- Job: carry the plugs where a robot arm's leads part from its cabinet, and hold the clamp that takes the leads' weight and twist.
- Datum: the robot's vertical base axis and the floor; x forward, y sideways.
- Support: a steel cross tube under the deck. Its rear face is at x = 80, from 900 to 950 mm high.
- Two connectors face forward at y = ±45, 792 mm high. Each needs a 35 x 112 mm opening, long side upright, and four M4 screws at 32 x 130 mm.
- An M12 air fitting sits at y = 60, 692 mm high.
- The lead clamp stands on the base axis, its seat 643 mm high. It has an 83 mm flange and two M4 screws at y = ±37.5. A 44 mm bundle passes down through it and must go in from the side.
- Load: allow a 100 N pull on the leads.
- Dry cabinet, 150 a year.

Plugs and clamp lie in two planes at right angles, so one folded sheet serves both: an upright web and a shelf at its foot. I use 3 mm DC01, laser cut and folded, which gives M4 four turns of thread.

The web is 170 x 304 mm. Its top 44 mm lie against the cross tube, where it is welded. Flanges 30 mm deep along both sides stiffen it against the push of the plugs.

The shelf reaches back 124 mm. The clamp's flange ends 80 + 41.5 = 121.5 mm from the web's front face, so the shelf reaches past it. A 54 mm slot, open to the rear edge, lets the bundle in sideways. A 100 N pull at 80 mm bends the 140 mm wide fold with 8 N m, or 38 MPa.

The flanges stop 15 mm short of the corners, which keeps the folds apart.

The part in CadQuery (millimetres):

```python
"""Connector plate.

The origin is the middle of the web's front face, 80 ahead of the base axis and 792 above the floor.
Here x runs sideways (the brief's y), y down and z to the rear.
"""

import math
import cadquery as cq

J1_X = 30  # the arm stands this far ahead of the pedestal's middle
RAIL_WIDTH = 40
RIB_SPAN = 200
HANGER_X, HANGER_Z, HANGER_FLANGE, HANGER_SHELF = J1_X + (RIB_SPAN - RAIL_WIDTH) / 2, 792, 30, 124
WIDTH, HEIGHT, THICKNESS = 170, 304, 3
HANGER_AIR_AT = (60, 692)
CONNECTORS = [(-45, 0), (45, 0)]
CONNECTOR_CUT, CONNECTOR_SCREWS = (35, 112), (32, 130)  # size 24B, EN 175301-801
SLEEVE = 50
CAP_SCREWS = 75
SCREW = 4
PORT_HOLE = 12.4
HANGER_CORNER = 15  # its flanges stop so far short of the corners

RADIUS = THICKNESS  # inside the bends
RELIEF = THICKNESS
zone = RADIUS + THICKNESS
side_reach = HEIGHT / 2 - HANGER_CORNER
shelf_reach = WIDTH / 2 - HANGER_CORNER


def flange(edge, reach, height):
    """A bend and its flange on the +X side."""
    x, s = edge - zone, math.sqrt(0.5)
    return (
        cq.Workplane("XZ")
        .moveTo(x, 0)
        .threePointArc((x + zone * s, zone - zone * s), (edge, zone))
        .lineTo(edge, height)
        .lineTo(edge - THICKNESS, height)
        .lineTo(edge - THICKNESS, zone)
        .threePointArc((x + RADIUS * s, zone - RADIUS * s), (x, THICKNESS))
        .close()
        .extrude(reach, both=True)
    )


# What stays flat, with a relief at both ends of each bend.
floor = (
    cq.Workplane("XY")
    .box(WIDTH, HEIGHT, THICKNESS, centered=(True, True, False))
    .pushPoints([(-WIDTH / 2, 0), (WIDTH / 2, 0)])
    .rect(2 * zone, 2 * side_reach)
    .cutBlind(THICKNESS)
    .rarray(WIDTH, 2 * side_reach + RELIEF, 2, 2)
    .rect(2 * zone + THICKNESS, RELIEF)
    .cutBlind(THICKNESS)
    .pushPoints([(0, HEIGHT / 2)])
    .rect(2 * shelf_reach, 2 * zone)
    .cutBlind(THICKNESS)
    .pushPoints([(side * (shelf_reach + RELIEF / 2), HEIGHT / 2) for side in (-1, 1)])
    .rect(RELIEF, 2 * zone + THICKNESS)
    .cutBlind(THICKNESS)
)

# connectors, their screws and the air port
connector_cuts = cq.Sketch().push(CONNECTORS).rect(*CONNECTOR_CUT).reset().vertices().fillet(2)
floor = floor.cut(cq.Workplane("XY").placeSketch(connector_cuts).extrude(THICKNESS))
screws = [(x + u * CONNECTOR_SCREWS[0] / 2, y + v * CONNECTOR_SCREWS[1] / 2)
          for x, y in CONNECTORS for u in (-1, 1) for v in (-1, 1)]
floor = floor.cut(cq.Workplane("XY").pushPoints(screws).circle(SCREW / 2).extrude(THICKNESS))
floor = floor.cut(
    cq.Workplane("XY")
    .center(HANGER_AIR_AT[0], HANGER_Z - HANGER_AIR_AT[1])
    .circle(PORT_HOLE / 2)
    .extrude(THICKNESS)
)

# the shelf, with an open slot for the sleeve and the cap's screws
slot_r, slot_z = (SLEEVE + 4) / 2, HANGER_X - J1_X
shelf_face = cq.Workplane("XZ", origin=(0, HEIGHT / 2, 0))
slot = (
    shelf_face
    .moveTo(slot_r, HANGER_SHELF)
    .lineTo(slot_r, slot_z)
    .threePointArc((0, slot_z - slot_r), (-slot_r, slot_z))
    .lineTo(-slot_r, HANGER_SHELF)
    .close()
    .extrude(zone)
)
cap_holes = (
    cq.Workplane("XZ", origin=(0, HEIGHT / 2, 0))
    .pushPoints([(-CAP_SCREWS / 2, slot_z), (CAP_SCREWS / 2, slot_z)])
    .circle(SCREW / 2)
    .extrude(THICKNESS)
)
shelf = (
    flange(HEIGHT / 2, shelf_reach, HANGER_SHELF)
    .rotate((0, 0, 0), (0, 0, 1), 90)
    .cut(slot)
    .cut(cap_holes)
)

side = flange(WIDTH / 2, side_reach, HANGER_FLANGE)
result = floor.union(side).union(side.mirror("YZ")).union(shelf)
```
